At each end of an air cylinder a 25 mm sleeve enters a floating lip seal and traps air to brake the piston. This part carries that seal, which is 34 across and 4.4 high and can be folded in; it must float a little, so that returning air can pass round it. The part sits in a 39 H7 seat in an aluminium cover. From the face on which the piston lands, the seat runs 8.5 mm deep to a shoulder, and nothing may stand above that face. Trapped air may reach 2.5 MPa and presses toward the shoulder; incoming air at 1 MPa pushes the other way. 40,000 are needed a year.

A ring turned from 6061-T6 tube, 8 mm long, stays 0.5 below the piston's landing face. Its groove is 35 across and 5 wide, so the seal floats 0.5 at the rim and 0.6 along the axis.

The bore of 27 backs the seal to within 1 mm of the sleeve. The flanks are 1.5 thick. At 2.5 MPa a flank carries about 2.5 × 5² / 2 = 31 N mm per mm, or 83 MPa in bending, far below yield.

The shoulder takes the braking load; only the press fit holds the ring against incoming air, which could push with up to 700 N. The outside is 39.06, 0.02 to 0.07 tight. Whether the loosest fit holds must be shown by a press-out test. Both ends are alike, so it can't go in the wrong way round.

The part in CadQuery (millimetres):

```python
"""Seal holder. The same either way round; z = 0 is the end toward the piston, 0.5 below the face on which the piston lands, and z runs toward the shoulder."""

import cadquery as cq

EDGE = 0.5
HOLDER_SEAT_D = 39
HOLDER_PRESS = 0.06
HOLDER, HOLDER_BORE = 8, 27  # its flank backs the cushion seal close to the sleeve
CUSHION_GROOVE_D, CUSHION_GROOVE = 35, 5

groove = (
    cq.Workplane("XY")
    .workplane(offset=(HOLDER - CUSHION_GROOVE) / 2)
    .circle(CUSHION_GROOVE_D / 2)
    .extrude(CUSHION_GROOVE)
)

holder = (
    cq.Workplane("XY")
    .circle((HOLDER_SEAT_D + HOLDER_PRESS) / 2)
    .circle(HOLDER_BORE / 2)
    .extrude(HOLDER)
    .edges("%CIRCLE")
    .chamfer(EDGE)
    .cut(groove)
)

result = holder
```
